This shaft drives a lifting column: a worm gearbox turns it, and its teeth raise a rack. 120 a year.

Distances run outward from the rack's back face, along the shaft:
- 0 to 24: the rack, module 2, 20 degrees. Its pitch line is 24 mm from the shaft's axis. A machined face at 0 limits the shaft.
- 46 to 58: a 25 x 47 x 12 ball bearing, the only support near the teeth.
- 58 to 67.5: a loose spacer.
- 67.5 to 159.5: the gearbox's hollow shaft, 25 H7 bore, for an 8 x 7 x 70 key. An end washer with an M10 screw must clamp the hollow shaft, spacer and bearing together.
- Whatever lies between 0 and 46 is put in from outside, through an 84 mm square window.

The rack takes 2.5 kN in steady running and 3.6 kN at peak, in both directions, greased, with some dust.

A 24 mm pitch radius at module 2 means 24 teeth and a 52 mm tip. I cut them on the shaft itself, which saves a second key and a fixing on the overhung end. The toothed part is 26 mm wide and stays 1 mm clear of the machined face.

The peak load acts about 39.5 mm from the bearing's middle: 3,600 / cos 20 x 39.5 = 151 N m, or 99 N/mm2 of bending in the 25 mm journal. Tooth bending is about 3,600 / (23 x 2 x 0.34) = 230 N/mm2. That calls for 42CrMo4, turned, hobbed and induction hardened at the teeth, with the journal ground.

Behind the teeth the shaft is 32 mm, which gives the bearing a shoulder. From there it is 25 mm to the end. It stops 1.5 mm inside the hollow shaft, so the washer clamps the stack and not the shaft's own end. The keyway is 4 mm deep and 70 long, and the M10 thread 22 deep.

The corner between the 25 mm journal and the 32 mm shoulder has a 0.5 mm radius. A sharp corner can't be ground, and it would concentrate the bending just where the shaft overhangs. The radius clears the bearing's own 0.6 mm corner.

CAD program (FreeCAD, mm):

```python
"""Pinion shaft. z runs outward from its toothed end, which lies 1 mm out from the rack's back face."""

import math
import FreeCAD as App
import Part
from FreeCAD import Vector

RIGHT = Vector(1, 0, 0)
UP = Vector(0, 0, 1)
ORIGIN = Vector(0, 0, 0)
SIDES = (-1, 1)
PITCH = {4: 0.7, 5: 0.8, 6: 1, 8: 1.25, 10: 1.5, 12: 1.75, 16: 2}


def polar(radius, degrees):
    return Vector(radius * math.cos(math.radians(degrees)), radius * math.sin(math.radians(degrees)), 0)


COLUMN = 200
FACE = COLUMN / 2
SEAT = 54
MODULE, TEETH, PRESSURE_ANGLE, BACKLASH = 2, 24, 20, 0.1
PITCH_R = MODULE * TEETH / 2
PINION_W = 26
PINION_Y = -SEAT - 1
PINION_L, KEY, KEY_DEPTH, KEY_Z = 157, (8, 7, 70), 4, 112  # DIN 6885 key
PINION_SHAFT = ([(MODULE * (TEETH + 2), 0, 0.5), (MODULE * (TEETH + 2), PINION_W, 0.5), (32, PINION_W), (32, FACE + PINION_Y), (25, FACE + PINION_Y), (25, PINION_L, 1)], [])
END_THREAD = 22
JOURNAL_FILLET = 0.5  # clears the bearing's 0.6 mm corner


def contour(outside, bore):
    """The corners of a turned piece's half section: up the outside and down the bore, chamfers cut."""
    inner = list(bore[::-1])
    if not inner or inner[0][1] < outside[-1][1]:
        inner = [(0, outside[-1][1]), *inner]
    if inner[-1][1] > outside[0][1]:
        inner.append((0, outside[0][1]))
    loop = [(Vector(p[0] / 2, 0, p[1]), p[2] if len(p) > 2 else 0) for p in [*outside, *inner]]
    points = []
    for k, (corner, size) in enumerate(loop):
        if size:
            for n in (k - 1, k + 1):
                direction = loop[n % len(loop)][0] - corner
                points.append(corner + direction * (size / direction.Length))
        else:
            points.append(corner)
    return points


def half_section(profile):
    points = contour(*profile)
    return Part.Face(Part.makePolygon(points + points[:1]))


def drilled(shape, place, d, depth):
    return shape.cut(Part.makeCylinder(d / 2, depth, place - UP * depth))


def tapped(shape, place, d, depth):
    """Blind thread, with the tap drill three pitches deeper."""
    shape = drilled(shape, place, d, depth)
    return drilled(shape, place, round(d - PITCH[d], 1), depth + 3 * PITCH[d])


def tooth_gap():
    """One involute gap, centred on +x."""
    angle = math.radians(PRESSURE_ANGLE)
    base, root, tip = PITCH_R * math.cos(angle), PITCH_R - 1.25 * MODULE, PITCH_R + 1.25 * MODULE
    roll = lambda r: math.tan(math.acos(base / r)) - math.acos(base / r)
    half = lambda r: math.degrees((math.pi * MODULE / 4 + BACKLASH / 2) / PITCH_R - roll(PITCH_R) + roll(r))
    radii = [base + (tip - base) * (k / 6) ** 1.5 for k in range(7)]
    edges = []
    for s in SIDES:
        flank = Part.BSplineCurve()
        flank.interpolate([polar(r, s * half(r)) for r in radii])
        edges.append(flank.toShape())
        edges.append(Part.makeLine(polar(root, s * half(base)), polar(base, s * half(base))))
    edges.append(Part.makeLine(*[polar(tip, s * half(tip)) for s in SIDES]))
    edges.append(Part.Arc(polar(root, -half(base)), Vector(root, 0, 0), polar(root, half(base))).toShape())
    return Part.Face(Part.Wire(Part.sortEdges(edges)[0]))


def key_slot():
    x, r = 12.5 - KEY_DEPTH, KEY[0] / 2
    low, high = KEY_Z - KEY[2] / 2, KEY_Z + KEY[2] / 2
    a, b = Vector(x, -r, low + r), Vector(x, r, low + r)
    c, d = Vector(x, r, high - r), Vector(x, -r, high - r)
    outline = Part.Wire([
        Part.Arc(a, Vector(x, 0, low), b).toShape(),
        Part.makeLine(b, c),
        Part.Arc(c, Vector(x, 0, high), d).toShape(),
        Part.makeLine(d, a),
    ])
    return Part.Face(outline).extrude(RIGHT * KEY[1])


# Turned blank, with its seam in a tooth gap so that every tooth tip stays whole
piece = half_section(PINION_SHAFT).revolve(ORIGIN, UP, 360)
piece.rotate(ORIGIN, UP, 180 / TEETH)
journal = [
    e for e in piece.Edges
    if isinstance(e.Curve, Part.Circle)
    and abs(e.Curve.Center.z - (FACE + PINION_Y)) < 0.1
    and abs(e.Curve.Radius - 12.5) < 0.1
]
piece = piece.makeFillet(JOURNAL_FILLET, journal)

gap = tooth_gap().extrude(UP * PINION_W)
gaps = []
for k in range(TEETH):
    tooth = gap.copy()
    tooth.rotate(ORIGIN, UP, (180 + 360 * k) / TEETH)
    gaps.append(tooth)
piece = piece.cut(gaps)

piece = piece.cut(key_slot())
piece = tapped(piece, Vector(0, 0, PINION_L), 10, END_THREAD)

result = piece
Part.show(result)
```
